The hand grips this part to pull a surge cartridge from its base, with up to 60 N. Cartridges stand side by side at 17.8 mm pitch. From the middle of the rail's face, the bay's floor is 13 mm forward (only 10 mm within 12.9 mm above and below the middle), its walls 21.8 mm above and below the middle, widening to 29 mm at 43 mm forward. Two guide ribs above and two below, 15.3 mm over their outer faces, stand in the bay from 29 to 42 mm forward, come within 22.05 mm of the middle and centre the cartridge. On the outer side of each end cartridge, two skirts of the base reach 15.5 mm forward, 11 to 23 mm above and below the middle and 6.15 to 7.55 mm sideways from the cartridge's own middle. The board's cover plate lies 45 mm forward with a window 46 mm high, and should help to keep the cartridge in. Inside is a frame 15.4 mm wide and 40.6 mm high at its rear, reaching 53.2 mm forward; its two snap barbs are 7 mm wide and 3 mm long, with tips 20.95 mm above and below the middle and rear faces 16 mm forward. A green flag, 8.5 mm high and centred 11.4 mm below the middle, must be seen from the front, through a clear film 8 x 10 mm and 0.5 mm thick that is glued inside and shuts the opening. Damp indoor boards, V-0, 150,000 a year.

Unfilled PA6 V0 gives a little when the cover snaps over the barbs, so I choose it over a glass-filled grade and injection mould it.

At 17.6 mm outside and 15.6 mm inside, the side walls are 1 mm; the pitch and the frame leave no more. The nose is 45 mm high, 0.5 mm clear of the plate's window at each edge, with a 1.5 mm front wall and its crown 59.3 mm forward. Behind the plate, wings reach 28.75 mm from the middle, so the plate overlaps them by more than 5 mm. They are cored from behind to keep the walls even.

Elsewhere I leave 0.25 mm to the bay's walls, because the polyamide swells in damp. The snap windows have 0.25 mm round each barb. At 60 N each barb bears 30 / (7 x 0.5) = 9 MPa.

The status window is 2.2 x 6.5 mm, shorter than the flag, so green fills it. Notches in the rear corners take the base's skirts and vent the cartridge.

CAD program (build123d, mm):

```python
"""Phase cover."""

from math import radians, tan
from build123d import *

DRAFT = 0.55
SLACK = 0.25
WALL = 1.5
SLOPE = tan(radians(DRAFT))
PITCH = 17.8
SHOULDER = -44
BAY_FLOOR, PLINTH, WING = -13, -10, 29
BAY = [(SHOULDER, WING), (SHOULDER + 1, WING), (-30, 24.6), (-29, 22), (BAY_FLOOR, 21.8), (BAY_FLOOR, 13.8), (PLINTH, 12.9)]
SKIRT_X = 6.85
SKIRT_Z = 17
SKIRT_L = 12
SKIRT_H = 5.5
COVER_W, COVER_T, NOSE_H, NOSE_EDGE, NOSE_CROWN, LABEL_Z = PITCH - 0.2, 1, 45, -58.2, -59.3, -16
WINDOW_W, WINDOW_H, WINDOW_Z = 2.2, 6.5, -11.4
BORE_X, BORE_Z = COVER_W / 2 - COVER_T, 20.45
CARRIER_FRONT = -53.2
BARB_Y = -16
BARB_W = 7
BARB_L = 3


def front(y):
    """Sketch plane (x, z); it extrudes to the front."""
    return Plane.XZ.offset(-y)


def both_halves(points, less=0):
    """An upper half outline, lowered by less, and its mirror image."""
    return [(y, z - less) for y, z in points] + [(y, less - z) for y, z in reversed(points)]


def outline(points):
    """The face inside the points, looking up."""
    face = Face(Wire.make_polygon(points))
    return face if face.normal_at().Z > 0 else -face


def drafted(sketch, amount, mode=Mode.ADD, taper=DRAFT):
    """Extrudes a sketch with draft in the part that is being built."""
    prisms = []
    for face in sketch.faces():
        root = Plane(face.center(), z_dir=face.normal_at() * amount)
        with BuildPart() as p:
            extrude(face, amount)
            if taper:
                draft(p.faces().filter_by(root, reverse=True), root, taper)
        prisms.append(p.part)
    add(prisms, mode=mode)


def blocks(plane, places, w, h, amount, mode=Mode.ADD, taper=DRAFT):
    """Drafted rectangular ribs or pockets in the part that is being built."""
    with BuildSketch(plane) as s:
        with Locations(*places):
            Rectangle(w, h)
    drafted(s.sketch, amount, mode, taper)


def nose_section(inset=0):
    """The crowned nose that stands in the board's 46 window (DIN 43880)."""
    edge = NOSE_H / 2 - (SHOULDER - NOSE_EDGE - inset) * SLOPE
    with BuildSketch() as s:
        with BuildLine():
            arc = ThreePointArc((NOSE_EDGE + inset, edge), (NOSE_CROWN + inset, 0), (NOSE_EDGE + inset, -edge))
            Polyline(arc @ 1, (SHOULDER, -NOSE_H / 2), (SHOULDER, NOSE_H / 2), arc @ 0)
        make_face()
    return s.sketch


def cover_hollow():
    """The room inside a cover, with two ribs that stop the carrier"""
    with BuildPart() as p:
        with BuildSketch(Plane.YZ):
            add(nose_section(WALL))
            with Locations(((SHOULDER + PLINTH) / 2, 0)):
                Rectangle(PLINTH - SHOULDER, NOSE_H)
        extrude(amount=COVER_W, both=True)
        blocks(front(PLINTH), [(0, 0)], 2 * BORE_X, 2 * BORE_Z, PLINTH - NOSE_CROWN, Mode.INTERSECT)
        blocks(front(NOSE_EDGE), [(0, 19), (0, -19)], 1.1, 4, NOSE_EDGE - CARRIER_FRONT, Mode.SUBTRACT)
    return p.part


def skirt_rooms():
    """Notches in a cartridge's rear corners: they take the base's skirts and vent it to the rear"""
    with BuildPart() as p:
        blocks(front(PLINTH), [(a * SKIRT_X, b * SKIRT_Z) for a in (1, -1) for b in (1, -1)], 2 * (BORE_X - SKIRT_X), SKIRT_L + 1, SKIRT_H + 0.3)
    return p.part


def make_neutral_cover():
    with BuildPart() as p:
        with BuildSketch(Plane.YZ) as s:
            add(nose_section())
            with Locations((NOSE_EDGE, LABEL_Z - 5)):  # the type label's strip lies a little back
                Rectangle(6, 10, mode=Mode.SUBTRACT)
            add(nose_section(0.25))
            corners = s.vertices().filter_by_position(Axis.X, NOSE_CROWN, NOSE_EDGE + 1).sort_by(Axis.Y)
            fillet([corners[0], corners[-1]], 0.8)
            add(outline(both_halves(BAY, SLACK)))  # room for the polyamide to swell
        extrude(amount=COVER_W / 2, both=True)
        # the wings are cored from behind; their cheeks run on the base's guide ribs
        y, z = BAY[3]
        blocks(front(y), [(0, s * (z - SLACK + 5)) for s in (1, -1)], 2 * BORE_X, 10, y - SHOULDER - WALL, Mode.SUBTRACT)
        add([cover_hollow(), skirt_rooms()], mode=Mode.SUBTRACT)
        blocks(Plane.XY.offset(-WING), [(0, BARB_Y - BARB_L / 2)], BARB_W + 2 * SLACK, BARB_L + 2 * SLACK, 2 * WING, Mode.SUBTRACT, 0)  # snap windows
    return p.part


with BuildPart() as p:
    add(make_neutral_cover())
    blocks(front(NOSE_CROWN), [(0, WINDOW_Z)], WINDOW_W, WINDOW_H, -3, Mode.SUBTRACT)  # status window

result = p.part
```
